An arm for hoses sits near the top of a moving steel mast. This part joins the arm to the mast so that it can be taken off.

- Datum: the midpoint between two M8 threads in the mast's flat side, 50 mm apart on a level line. The mast wall there is 7.9 mm thick.
- The arm is a steel box tube, 50.8 mm high and 88.9 mm wide. It runs level, parallel to the mast's side, from 40 mm on one side of the datum to 600 mm on the other. Its middle is 53 mm above the datum.
- The arm weighs 4 kg, with up to 5 kg of hose at its far end.
- The bolts must be reachable with a spanner.
- Six are made a year.

The arm's overhang turns the joint in the plane of the mast's side: 40 N × 280 mm + 50 N × 600 mm = 41 Nm. Over bolts 50 mm apart that is about 0.8 kN each, easy for M8.

A flat plate of 6.35 mm S235, 95 × 96 mm, is enough. The arm is welded along its upper part, flush with the plate's top and near end, so the weld is 95 mm long.

The two 9 mm holes lie in the lower part, 18 mm from the edge. The arm's underside is 28 mm above them, which leaves room for hexagon heads and a spanner. An M8 × 16 bolt passes the plate and fills the mast's wall. Outline and holes come from one laser cut, with 6 mm corner radii.

The model, in build123d:

```python
"""Hose arm tab.

x runs along the arm to its far end, and y up. The brief's datum is at (0, 4312, 6.35), on the face that lies against the mast.
"""

from build123d import *

LIGHT = 6.35


def pair(a, u=0, v=0):
    return [(u - a / 2, v), (u + a / 2, v)]


MEDIUM = 50.8
CLEAR = {6: 6.6, 8: 9, 10: 11, 12: 13.5, 16: 17.5, 20: 22}  # clearance holes, ISO 273
CENTRE, THROUGH = [(0, 0)], (-6000, 6000)
HOSE_ARM_Y = (-40, 600)
HOSE_ARM_Z = 4365
HOSE_TAB_SCREWS = pair(50, 0, 4312)
NORMAL = {"X": (1, 0, 0), "Y": (0, 1, 0), "Z": (0, 0, 1)}


def point(axis, uv, level):
    """Across X a sketch reads (y, z), across Y (x, z), across Z (x, y)."""
    u, v = uv
    return {"X": (level, u, v), "Y": (u, level, v), "Z": (u, v, level)}[axis]


def rectangle(us, vs, radius=0):
    with BuildSketch() as sketch:
        with Locations((sum(us) / 2, sum(vs) / 2)):
            size = abs(us[1] - us[0]), abs(vs[1] - vs[0])
            RectangleRounded(*size, radius) if radius else Rectangle(*size)
    return sketch.sketch


def circles(d, centres=CENTRE):
    with BuildSketch() as sketch:
        with Locations(*centres):
            Circle(d / 2)
    return sketch.sketch


def prism(axis, sketch, span, mode=Mode.ADD):
    plane = {"X": Plane.YZ, "Y": Plane.XZ, "Z": Plane.XY}[axis]
    low, high = sorted(span)
    extrude(Pos(point(axis, (0, 0), low)) * plane.location * sketch, amount=high - low, dir=NORMAL[axis], mode=mode)


def pocket(axis, sketch, span=THROUGH):
    prism(axis, sketch, span, Mode.SUBTRACT)


def holes(axis, d, centres=CENTRE, span=THROUGH):
    pocket(axis, circles(d, centres), span)


def blank(thickness, sketch):
    """A flat piece of sheet or plate, lying on z = 0."""
    prism("Z", sketch, (0, thickness))


with BuildPart() as part:
    blank(LIGHT, rectangle((HOSE_ARM_Y[0], 55), (HOSE_TAB_SCREWS[0][1] - 18, HOSE_ARM_Z + MEDIUM / 2), 6))
    holes("Z", CLEAR[8], HOSE_TAB_SCREWS)

result = part.part
```
